Lower body half of a 410 g folding quadcopter; 50,000 a year. Datum: x from the middle, y toward the tail, z from the ground, mm.

- Upper shell: joint z 32, 72 wide, tail 45, y −73 to 105.5; 2 mm screws (±24.8, −16), (±26.8, −33), (±13, 95).
- Hinge pins, M3: (±29, 2), seat z 15.9. Cam plates: z 31.4, on the first screws, spigot 3.9 × 1.2.
- Front arms, 8.2 wide, swing from 41° ahead of abeam to 81° behind; 137 N on each stop, 10.2 from the pin.
- 1.7 mm screws: motor board z 20, (±11.4, 8.6), (±16.3, 80); flight board z 25.5, (±16, −36.5/−9.5); cradle z 17, (±8.5, −41/−27); video module z 14.5, (±15, 31/67); flow camera z 14.5, (±7, −8), 6 mm lens facing down between.
- Belly cover: 25.6 × 64.6 × 1.2, middle y 46.5; screws (±7, 17.5), (±7, 75.5); inside it, on the same middle, a heat spreader 22.2 × 49.
- Camera: 20.4 wide, trunnions up to 7.8, axis y −57.5, z 32.
- Foot pads: 6 × 4.2, (±15.5, 84), top z 1.5.
- Cooling air passes through.

The shell has to place a dozen neighbours from one datum, so a single moulding carries every post. PC-ABS is tough enough for a dropped craft, and 1.2 mm walls keep it light.

All posts stand up from the belly and draw one way. The gaps for the front arms have edges leaning 3°, so the mould's halves shut off there without slides.

The 137 N of a forced arm should not land on the thin edge of its gap. A 1.4 mm rib at the front of each gap meets the arm and runs into the nearby screw post. The same post has a socket that clocks the cam plate.

An 8 mm boss under each pin takes a 4 × 4 mm threaded insert, since an M3 thread cut in plastic would wear each time the pin is taken out.

The tail feet are hollow, to keep the wall even. Six slots under the nose let air in and five under the tail let it out. Tabs along the tail locate the upper shell before the screws go in.

The part in build123d (millimetres):

```python
"""Lower shell."""

import math
from functools import cache
from typing import NamedTuple
from build123d import *

SIDES = (1, -1)
WALL = 1.2
DRAFT = 1  # on walls
BOSS_DRAFT = 0.6  # on bosses, ribs and bores
SHUT_OFF = 3  # on the edges of a gap in a wall, where the mould's halves slide shut on each other
ROUND = 0.6
TIGHT_ROUND = 0.4
PILOT = 0.8  # of a thread-forming screw's diameter
BOSS = 3.6  # round the small screws
SMALL_SCREW = 1.7
BELLY = 8
SEAM = 32  # where the two shells meet
DECK = (  # stations from the shoulder to the nose: seam x, y; lower edge of the bevel x, y, z; crest x, y, z
    ((36.2, 28), (35.6, 28, 46), (19.3, 28, 52.3)),
    ((36.1, 4), (35.5, 4, 46), (19.7, 4, 52.3)),
    ((35.2, -12), (34.6, -12, 45.3), (20.2, -12, 52)),
    ((34.5, -35), (33.9, -35, 42.6), (21.3, -35, 50)),
    ((34.1, -54), (33.1, -54, 38.8), (22.4, -53, 46)),
    ((33.5, -63.5), (31.3, -61.7, 37.2), (22, -61, 43.6)),
    ((28.6, -67.8), (27.3, -66.7, 36.2), (20.1, -65.1, 42.2)),
    ((21, -70.7), (20.7, -70, 35.5), (16.5, -67.7, 41.3)),
    ((11, -72.4), (11, -71.9, 35.2), (10, -69, 40.8)),
    ((0, -72.8), (0, -72.3, 35.2), (0, -69.3, 40.7)),
)
HULL = (  # the same stations on the lower shell: x, y at the chine, where its side turns in; x, y on the flat of the belly
    ((35.6, 28), (28.5, 28)), ((35.5, 4), (28.4, 4)), ((34.5, -12), (27.8, -12)), ((33.4, -35), (27, -35)), ((32, -51), (26, -48)),
    ((30.8, -59.8), (24.8, -54)), ((26.7, -63.9), (22, -57.6)), ((20.4, -66.6), (17, -60)), ((11, -68), (10, -61.3)), ((0, -68.4), (0, -61.6)),
)
CHINE = 14
TAIL_HALF, TAIL_END, TAIL_BULGE, TAIL_CORNER = 22.7, 105.5, 3.5, 7
CHEEK_AT, CHEEK_ANGLE, CHEEK_WIDTH, CHEEK_DEPTH = (28.6, -67.8), 30, 9, 0.9  # the sunk facet on each corner of the nose
NOTCH_HALF = 11.1
NOTCH_BACK = -47.5
SHELL_SCREW = 2
WELL = 4.2
SHELL_SCREWS = ((26.8, -33), (13, 95))  # beside those at the hinges
TABS = ((21.4, 34), (21.4, 62), (21.4, 88))  # locate the upper shell
BELLY_FOOT = (15.5, 84)
PAD_LENGTH, PAD_WIDTH, PAD_CORNER, PAD_THICK = 6, 4.2, 1.9, 1.5
HATCH_HALF, HATCH_FRONT, HATCH_BACK = 13, 14, 79  # the belly cover
GATE_RELIEF, GATE_RELIEF_DEPTH = 6, 0.4  # in the rebate's front wall, for the vestige of the cover's gate
HATCH_SCREWS = tuple((side * 7, y) for y in (HATCH_FRONT + 3.5, HATCH_BACK - 3.5) for side in SIDES)
AIR_SLOT, AIR_PITCH, INTAKE_AT, OUTLET_Y = 1.4, 3.4, (18.5, -61.5), 90  # under the nose and under the tail
HINGE_X, HINGE_Y = 29, 2
PIN_THREAD = 3
PIN_TAIL = 4.2
INSERT_D, INSERT_LENGTH = 4, 4
KNUCKLE_HUB = 8
LOWER_CHEEK = 15.9
PLATE_Z = 31.4
PLATE_REACH = 18.5
PLATE_ANGLE = 257
PLATE_SPIGOT = 3.9
PLATE_SPIGOT_LENGTH = 1.2
FRONT_STOP = 10.2


class Arm(NamedTuple):
    angle: float  # from +x, open
    fold: float  # its swing toward the tail
    length: float  # from the pin to the motor
    offset: float  # of its bar from the pin
    half: float  # half its width
    top: tuple  # its back: along, height
    rim: tuple  # its lower edge, on which the cover lies
    cover: float  # where its cover begins, clear of the body
    screws: tuple  # of the cover, along the bar
    braces: tuple  # its crossed ribs, along the bar

    @property
    def cup(self):
        return self.top[-1][1]

    @property
    def sole(self):
        return self.rim[-1][1]


FRONT = Arm(-41, 121.9, 93, 0, 4.1, ((-9, 31.1), (12, 31.1), (80, 44)), ((-20, 18.6), (10, 18.6), (76, 32.6), (82.5, 21.2), (120, 21.2)),
            16, (26, 62), (18.5, 33, 40.3, 47.7, 55, 69.5))
CAMERA_Y = -57.5
COLLAR_D = 7.8
CRADLE_Z = 18.5
CRADLE_DAMPERS = tuple((side * 8.5, y) for y in (-41, -27) for side in SIDES)
DAMPER_FLANGE = 1.5
BLADES_Y = 8.6
ESC_Z = 20
ESC_SCREWS = tuple((side * x, y) for x, y in ((11.4, BLADES_Y), (16.3, 80)) for side in SIDES)  # the battery's connector stands between the first pair, which takes its push and pull
FLIGHT_Z = 27
FLIGHT_FRONT = -40.5
FLIGHT_BACK = -5.5
FLIGHT_DAMPERS = tuple((side * 16, y) for y in (FLIGHT_FRONT + 4, FLIGHT_BACK - 4) for side in SIDES)
VIDEO_Y = 49
VIDEO_Z = 14.5
VIDEO_SCREWS = tuple((side * 15, VIDEO_Y + end * 18) for end in SIDES for side in SIDES)
FLOW_Y, FLOW_Z = -8, 14.5
FLOW_SCREWS = tuple((side * 7, FLOW_Y) for side in SIDES)


def tan(degrees):
    return math.tan(math.radians(degrees))


def polar(radius, degrees):
    return radius * math.cos(math.radians(degrees)), radius * math.sin(math.radians(degrees))


def both_sides(places):
    return [(side * x, y) for x, y in places for side in SIDES]


def shifted(points, by):
    """A run of points, moved to its left."""
    ways = [(Vector(*b) - Vector(*a)).normalized() for a, b in zip(points, points[1:])]
    lefts = [Vector(-way.Y, way.X) for way in ways]
    moves = [(a + b) * (by / (1 + a.dot(b))) for a, b in zip([lefts[0], *lefts], [*lefts, lefts[-1]])]
    return [(x + move.X, y + move.Y) for (x, y), move in zip(points, moves)]


def corners(body, way, least=60):
    """The edges at which a body's faces turn by more than least: its outside corners if way is 1, its inside ones if -1."""
    meeting = {}
    for face in body.faces():
        for edge in face.edges():
            meeting.setdefault(edge, []).append((face.normal_at(edge @ 0.5), edge % 0.5))
    pairs = ((edge, *faces) for edge, faces in meeting.items() if len(faces) == 2)
    return ShapeList(edge for edge, (first, along), (second, _) in pairs if first.get_angle(second) > least and way * first.cross(second).dot(along) > 0)


class Post(BasePartObject):
    """A drafted boss, or the hole that a core pin leaves: d across at the height tip, wider toward the height root."""

    def __init__(self, d, root, tip, draft=BOSS_DRAFT, mode=Mode.ADD):
        way = Plane((0, 0, root), z_dir=(0, 0, tip - root))
        super().__init__(Solid.make_cone(d / 2 + abs(tip - root) * tan(draft), d / 2, abs(tip - root), way), mode=mode)


class Block(BasePartObject):
    """A drafted block or pocket with corner radius r: width x length at the height tip, wider toward the height root."""

    def __init__(self, width, length, r, root, tip, draft=DRAFT, mode=Mode.ADD):
        with BuildPart(mode=Mode.PRIVATE) as block:
            for z in (root, tip):
                grown = abs(tip - z) * tan(draft)
                with BuildSketch(Plane.XY.offset(z)):
                    if r:
                        RectangleRounded(width + 2 * grown, length + 2 * grown, r + grown)
                    else:
                        Rectangle(width + 2 * grown, length + 2 * grown)
            loft(ruled=True)
        super().__init__(block.part, mode=mode)


class Bore(BasePartObject):
    """A straight hole between two heights."""

    def __init__(self, d, low, high, mode=Mode.SUBTRACT):
        super().__init__(Solid.make_cylinder(d / 2, high - low, Plane.XY.offset(low)), mode=mode)


HINGE_SCREW = (HINGE_X + polar(PLATE_REACH, PLATE_ANGLE)[0], HINGE_Y + polar(PLATE_REACH, PLATE_ANGLE)[1])
HINGES = both_sides([(HINGE_X, HINGE_Y)])
SCREW_SEAT = PLATE_Z - PLATE_SPIGOT_LENGTH - WALL


def from_pin(angle, along, across=0):
    """A place near the right hinge, measured in a direction from its pin."""
    return Pos(HINGE_X, HINGE_Y) * Rot(0, 0, angle) * Pos(along, across)


def nose_outline(half, heights, inset):
    """A smooth outline round the nose through the stations of one side, closed straight across the back."""
    whole = lambda points: [*points, *((-x, y) for x, y in points[-2::-1])]
    seam = whole([station[0] for station in DECK])
    runs = [sum(math.dist(a, b) for a, b in zip(seam[:k], seam[1:])) for k in range(len(seam))]
    points = [Vector(x, y, z) for (x, y), z in zip(shifted(whole(half), -inset), [*heights, *heights[-2::-1]])]
    return Wire([Edge.make_spline(points, parameters=runs), Edge.make_line(points[-1], points[0])])


def tail_outline(half, end, z, front=-2):
    """The tail in plan: straight sides, a bowed end and round corners."""
    with BuildSketch(Plane.XY.offset(z)) as outline:
        with BuildLine():
            bow = TAIL_BULGE * (half / TAIL_HALF) ** 2
            Polyline((-half, end - bow), (-half, front), (half, front), (half, end - bow))
            ThreePointArc((half, end - bow), (0, end), (-half, end - bow))
        make_face()
        fillet(outline.vertices().group_by(Axis.Y)[-1], TAIL_CORNER - (TAIL_END - end) / 2)
    return outline.sketch.face()


def notch(inset, far, draft):
    """The camera's notch, widening from the seam toward the height far."""
    with BuildPart() as room:
        with Locations((0, NOTCH_BACK - 20)):
            Block(2 * (NOTCH_HALF + inset), 2 * (20 + inset), 1.5 + inset, far, SEAM + math.copysign(2, SEAM - far), draft)
    return room.part


def cheeks(inset, far):
    """The facets on the corners of the nose, widening from the seam toward the height far."""
    with BuildPart() as facets:
        with Locations(Pos(*CHEEK_AT) * Rot(0, 0, CHEEK_ANGLE) * Pos(0, CHEEK_DEPTH - 3)):
            Block(CHEEK_WIDTH + 2 * inset, 6 + 2 * inset, 0.5 + inset, far, SEAM + math.copysign(2, SEAM - far))
        mirror(about=Plane.YZ)
    return facets.part


@cache
def lower_form(inset):
    """The lower shell as a solid, inset from its skin"""
    seam, (chine, keel) = [station[0] for station in DECK], zip(*HULL)
    level = lambda z: [z] * len(DECK)
    lean = (SEAM - CHINE) * tan(1.5)
    with BuildPart() as form:
        add(Solid.make_loft([nose_outline(keel, level(BELLY + inset), 0.4 * inset), nose_outline(chine, level(CHINE + 0.45 * inset), inset), nose_outline(seam, level(SEAM + inset), inset)], ruled=True))
        with BuildSketch(Plane.XY.offset(SEAM + 2)):
            rear = [(45, -4.5), (32, 9.5), (20, 17.5), (-20, 17.5), (-32, 9.5), (-45, -4.5)]
            Polygon((-45, -80), (45, -80), *shifted(rear, inset), align=None)
        extrude(amount=-28, taper=DRAFT, mode=Mode.INTERSECT)
        loft([tail_outline(TAIL_HALF - 4.2 - 0.4 * inset, TAIL_END - 4.5 - 0.4 * inset, BELLY + inset), tail_outline(TAIL_HALF - lean - inset, TAIL_END - lean - inset, CHINE - 1 + 0.45 * inset),
              tail_outline(TAIL_HALF - inset, TAIL_END - inset, SEAM + inset)], ruled=True)
        add([notch(inset, 0, DRAFT), cheeks(inset, 0)], mode=Mode.SUBTRACT)
    return form.part


def lower_openings():
    """The gaps in the lower shell's wall for the trunnions and the front arms; an open arm bears on the rib at the front end of its gap."""
    half, folded = FRONT.half + 0.1, FRONT.angle + FRONT.fold + 2
    with BuildPart() as gaps:
        with BuildSketch(Plane.XY.offset(LOWER_CHEEK)):
            with Locations((HINGE_X, HINGE_Y)):
                Polygon(*shifted([polar(20, folded), (0, 0), polar(20, FRONT.angle)], -half), polar(25, (FRONT.angle + folded) / 2), align=None)
        extrude(amount=18, taper=-SHUT_OFF)
        mirror(about=Plane.YZ)
        add(front_stops(), mode=Mode.SUBTRACT)
        with Locations((0, CAMERA_Y, SEAM)):
            Cylinder(COLLAR_D / 2 + 0.7, 2 * (NOTCH_HALF + 3), rotation=(0, 90, 0))
    return gaps.part


def wells(inset):
    """The wells in which the shell's screws sit."""
    with BuildPart() as holes:
        with Locations(*both_sides([HINGE_SCREW, *SHELL_SCREWS])):
            Post(WELL + 2 * inset, 0, SCREW_SEAT + inset)
        fillet(holes.edges().group_by(Axis.Z)[-1], (WELL - 1.9 * SHELL_SCREW) / 2 + inset)  # up to the screw's head
    return holes.part


def front_stops():
    """The ribs that lead the push of the open front arms into the posts of the hinges' screws"""
    length, top = 10, PLATE_Z - 0.4
    flank = FRONT.half + 0.02 + (top - LOWER_CHEEK) * tan(BOSS_DRAFT)
    with BuildPart() as ribs:
        with Locations(from_pin(FRONT.angle, FRONT_STOP, -flank - length / 2)):
            Block(1.4, length, 0, 0, top, BOSS_DRAFT)
        mirror(about=Plane.YZ)
    return ribs.part


posts = ((ESC_SCREWS, ESC_Z), (FLIGHT_DAMPERS, FLIGHT_Z - DAMPER_FLANGE), (CRADLE_DAMPERS, CRADLE_Z - DAMPER_FLANGE), (VIDEO_SCREWS, VIDEO_Z), (FLOW_SCREWS, FLOW_Z))
hatch = (0, (HATCH_FRONT + HATCH_BACK) / 2)
with BuildPart() as room:
    add(lower_form(WALL))
    with BuildPart(mode=Mode.SUBTRACT):
        with Locations(*both_sides([HINGE_SCREW])):
            Post(WELL + 2, 0, PLATE_Z)
        with Locations(*both_sides(SHELL_SCREWS)):
            Post(WELL + 2, 0, SEAM)
        with Locations(*HINGES):
            Post(KNUCKLE_HUB, 0, LOWER_CHEEK)
        for places, top in (*posts, (HATCH_SCREWS, BELLY + 7)):
            with Locations(*places):
                Post(BOSS, 0, top)
        with Locations(hatch):
            Block(2 * (HATCH_HALF + WALL), HATCH_BACK - HATCH_FRONT + 2 * WALL, 3 + WALL, 0, BELLY + 2 * WALL)
    clear_of_feet = lambda edge: math.dist((abs(edge.center().X), edge.center().Y), ESC_SCREWS[2]) > 0.7 * BOSS  # two bosses run into the hollow feet
    fillet(corners(room.part, 1, 65).filter_by_position(Axis.Z, BELLY, SEAM - 2).filter_by(clear_of_feet), ROUND)
    add(front_stops(), mode=Mode.SUBTRACT)
    fillet(corners(room.part, 1).filter_by(lambda edge: edge.bounding_box().size.Z > 18 and abs(edge.center().Y - HINGE_SCREW[1]) < WELL), TIGHT_ROUND)  # rib to post
with BuildPart() as shell:
    add(lower_form(0))
    with Locations((0, FLOW_Y)):
        Post(9, BELLY + 0.1, BELLY - 1.2, 3)  # shields the flow camera's lens
    with Locations(*both_sides([BELLY_FOOT])):
        Block(PAD_WIDTH, PAD_LENGTH, PAD_CORNER, BELLY + 0.5, PAD_THICK, 3)
    fillet(corners(shell.part, -1).filter_by_position(Axis.Z, BELLY - 0.1, BELLY + 0.1), TIGHT_ROUND)
    add([room.part, lower_openings()], mode=Mode.SUBTRACT)
    with BuildPart():
        for side in SIDES:
            with Locations(*[(side * (x - 0.6), y) for x, y in TABS]):
                Block(WALL, 4, 0, CHINE - 1.5, SEAM + 2, BOSS_DRAFT)
            with Locations(*[(side * x, y) for x, y in TABS]):
                Block(1, 3, 0, CHINE + 0.5, SEAM - 0.3, BOSS_DRAFT)
    with BuildPart(mode=Mode.SUBTRACT):
        with Locations(*both_sides([BELLY_FOOT])):
            Block(PAD_WIDTH - 2.3, PAD_LENGTH - 2.3, 0.8, BELLY + 3, PAD_THICK + WALL, 3)
        with Locations(hatch):
            Block(2 * HATCH_HALF, HATCH_BACK - HATCH_FRONT, 3, BELLY - 1, BELLY + WALL)
            Block(2 * HATCH_HALF - 3, HATCH_BACK - HATCH_FRONT - 14, 2, BELLY + 4, BELLY, 0)
        with Locations((0, HATCH_FRONT + 1)):
            Block(GATE_RELIEF, 2 * (1 + GATE_RELIEF_DEPTH), GATE_RELIEF_DEPTH, BELLY - 1, BELLY + WALL)
        with Locations(*both_sides([INTAKE_AT])), GridLocations(AIR_PITCH, 0, 3, 1):
            Block(AIR_SLOT, 4.5, 0.6, CHINE + 2, BELLY - 1, 0)  # the cooling air comes in here
        with Locations((0, OUTLET_Y)), GridLocations(AIR_PITCH, 0, 5, 1):
            Block(AIR_SLOT, 10, 0.6, BELLY + 2, BELLY - 1, 0)
        with Locations((0, FLOW_Y)):
            Bore(6.6, BELLY - 2, BELLY + 2, mode=Mode.ADD)
        add(wells(0))
        with Locations(*both_sides([HINGE_SCREW, *SHELL_SCREWS])):
            Bore(SHELL_SCREW + 0.3, SCREW_SEAT - 1, SEAM + 1, mode=Mode.ADD)
        with Locations(*both_sides([HINGE_SCREW])):
            Post(PLATE_SPIGOT + 0.1, PLATE_Z, PLATE_Z - PLATE_SPIGOT_LENGTH)
        with Locations(*HINGES):
            Bore(INSERT_D, LOWER_CHEEK - INSERT_LENGTH, LOWER_CHEEK, mode=Mode.ADD)
            Bore(PIN_THREAD + 0.2, LOWER_CHEEK - PIN_TAIL - 0.6, LOWER_CHEEK, mode=Mode.ADD)
        for places, top in posts:
            with Locations(*places):
                Post(PILOT * SMALL_SCREW - 0.1, top, max(top - 7, BELLY + 0.9))
        with Locations(*HATCH_SCREWS):
            Bore(PILOT * SMALL_SCREW, BELLY, BELLY + 8, mode=Mode.ADD)

result = shell.part
```
